Two uprights, 300 a year, carry the bridge of a benchtop robot, with 30 N sideways while it works, and connect it to the base's protective earth. Each stands against the base's flat outer side. From the floor and the upright's middle line, the base offers M6 threads at ±13 mm, 36 and 98 up, 5 mm dowels at ±36, 66 up, and a 36 x 16 cable slot between them; the beam's end, centred 468 up, has M6 threads at ±13 and dowels on the line, both 53 above and below centre. On the right a belt drive passes through, from 39 mm in front of the line to 34 behind and ±13 high, and a key must reach motor screws 3 in front and 44 behind, 23.6 above and below centre; on the left six lines up to 5 mm thick climb, and removable covers close the outer face and both ends.

One piece serves both sides if it is turned round, so it has the belt's window, the key holes and the cable duct every time.

A 6063 extrusion, 30 x 100 mm and 512 long, gives the duct without milling: an 8 mm wall against base and beam, and a hollow leg on each side, with 42 x 22 mm between them for the lines. The legs carry the threads for covers and caps. Two shallow grooves run down the inner face.

Over the 317 mm between the bolts of base and beam, the pair moves about 0.004 mm under 30 N.

The window is 84 x 34 mm, at least 3 mm clear of the belt drive, and four 8 mm holes admit the key. The beam's dowel holes are reamed close, at 5.03 mm. Those at the base have 0.1 mm of play, so the bridge can be squared before the M6 screws are tightened. Powder coat finishes it, with the seats against base and beam, the dowel holes and the threads masked: the dowels still fit, and bare metal earths the bridge.

CAD program (CadQuery, mm):

```python
"""Column."""

import cadquery as cq


def grid(us, vs):
    """Every point with one of these coordinates."""
    return [(u, v) for u in us for v in vs]


def pm(half, middle=0):
    """The two places that lie half to either side of the middle."""
    return middle - half, middle + half


PITCH = {3: 0.5, 4: 0.7, 5: 0.8, 6: 1.0, 8: 1.25}
CLEARANCE = {3: 3.4, 4: 4.5, 5: 5.5, 6: 6.6, 8: 9.0}
DOWEL_PLAY = 0.1  # a dowel is m6 in a reamed hole of one piece, and has this play in the other, where the joint is squared on assembly
DOWEL_SLIP = 0.03  # and this, reamed too, where the dowels alone place the piece
FOOT_H = 20
SCREW_W, BELT_CENTRES = -17, 46.5  # HTD 165-3M belt on two pulleys of 24 teeth
MOTOR_W = SCREW_W - BELT_CENTRES
MOTOR_HOLES = 47.14
WINDOW_R = 6
COLUMN_Y, COLUMN_D, COLUMN_T, COLUMN_TOP, COLUMN_CAP_T = 640, 100, 30, 535, 3
COLUMN_WALL, COLUMN_RIB, COLUMN_BOLT, COLUMN_BOTTOM = 8, 25, 13, FOOT_H + COLUMN_CAP_T
COLUMN_FOOT_Z, COLUMN_DOWEL, COLUMN_DUCT_Z, COLUMN_DUCT = (36, 98), 36, 66, (36, 16)
COLUMN_WINDOW = (84, 34)  # for the X belt and the cables
COLUMN_KEY_WAY = 8  # holes behind the cover, through which the X motor's screws are reached
COLUMN_COVER_Z, COLUMN_CAP_SCREWS = (36, 100, 414, 506, 524), grid([17], pm(COLUMN_RIB))
BEAM_Z = 468
BEAM_PORT_V = 53
BEAM_FRONT = 7
X_FACE = COLUMN_Y - COLUMN_D / 2 + BEAM_FRONT  # y, in the robot, of the face from which SCREW_W and MOTOR_W are measured, positive to the front


def rods(d, points, plane, length):
    """Cylinders that stand on the points of a workplane."""
    return plane.pushPoints(points).circle(d / 2).extrude(length)


def tapped(m, points, plane, depth, way):
    """Blind threads, drilled three pitches deeper than they are tapped."""
    thread = rods(m, points, plane, way * depth)
    return thread.union(rods(m - PITCH[m], points, plane, way * (depth + 3 * PITCH[m])))


def both_halves(*corners):
    """The corners of a symmetric outline, from those of its right half."""
    return [*corners, *[(c[0], -c[1], *c[2:]) for c in reversed(corners)]]


def column_extrusion():
    """The extrusion: two closed cells, a cable duct that the cover closes, and two grooves in the inner face."""
    half, rib, length = COLUMN_D / 2, COLUMN_RIB, COLUMN_TOP - COLUMN_BOTTOM
    # (x, y), or (x, y, radius) where it is rounded
    corners = both_halves((0, rib - 3), (3, rib - 3, 0.5), (3, rib + 3, 0.5), (0, rib + 3), (0, half, 1), (COLUMN_T, half, 2),
                          (COLUMN_T, rib - 4, 0.5), (COLUMN_WALL, rib - 4, 1))
    plane = cq.Workplane("XY", origin=(0, 0, COLUMN_BOTTOM))
    body = plane.polyline([c[:2] for c in corners]).close().extrude(length)
    for c in corners:
        if len(c) > 2:
            middle = (c[0], c[1], COLUMN_BOTTOM + length / 2)
            body = body.edges(cq.selectors.NearestToPointSelector(middle)).fillet(c[2])
    cells = (
        cq.Workplane("XY", origin=(0, 0, COLUMN_BOTTOM))
        .pushPoints([((COLUMN_T + COLUMN_WALL - 4) / 2, y) for y in pm((half + rib) / 2)])
        .rect(COLUMN_T - COLUMN_WALL - 4, half - rib - 8)
        .extrude(length)
        .edges("|Z")
        .fillet(1.5)
    )
    return body.cut(cells)


# Places on the inner face and the cover's face, as (y, z)
COLUMN_BOLTS = grid(pm(COLUMN_BOLT), COLUMN_FOOT_Z) + grid(pm(COLUMN_BOLT), pm(BEAM_PORT_V, BEAM_Z))
COLUMN_DOWELS = grid([0], pm(BEAM_PORT_V, BEAM_Z))
COLUMN_KEY_WAYS = grid(pm(MOTOR_HOLES / 2, X_FACE - COLUMN_Y - MOTOR_W), pm(MOTOR_HOLES / 2, BEAM_Z))
COLUMN_COVER_SCREWS = grid(pm(COLUMN_RIB), COLUMN_COVER_Z)
COLUMN_ENDS = (COLUMN_TOP, -1), (COLUMN_BOTTOM, 1)

duct = cq.Workplane("YZ").center(0, COLUMN_DUCT_Z).slot2D(*COLUMN_DUCT).extrude(COLUMN_WALL)
window = (
    cq.Workplane("YZ")
    .center(0, BEAM_Z)
    .rect(*COLUMN_WINDOW)
    .extrude(COLUMN_T)
    .edges("|X")
    .fillet(WINDOW_R)
)

column = (
    column_extrusion()
    .cut(rods(CLEARANCE[6], COLUMN_BOLTS, cq.Workplane("YZ"), COLUMN_WALL))
    .cut(rods(5 + DOWEL_PLAY, grid(pm(COLUMN_DOWEL), [COLUMN_DUCT_Z]), cq.Workplane("YZ"), COLUMN_WALL))
    .cut(rods(5 + DOWEL_SLIP, COLUMN_DOWELS, cq.Workplane("YZ"), COLUMN_WALL))
    .cut(rods(COLUMN_KEY_WAY, COLUMN_KEY_WAYS, cq.Workplane("YZ"), COLUMN_T))
    .cut(duct)
    .cut(window)
    .cut(tapped(3, COLUMN_COVER_SCREWS, cq.Workplane("YZ", origin=(COLUMN_T, 0, 0)), 6, -1))
)
for z, way in COLUMN_ENDS:
    column = column.cut(tapped(3, COLUMN_CAP_SCREWS, cq.Workplane("XY", origin=(0, 0, z)), 6, way))

result = column
```
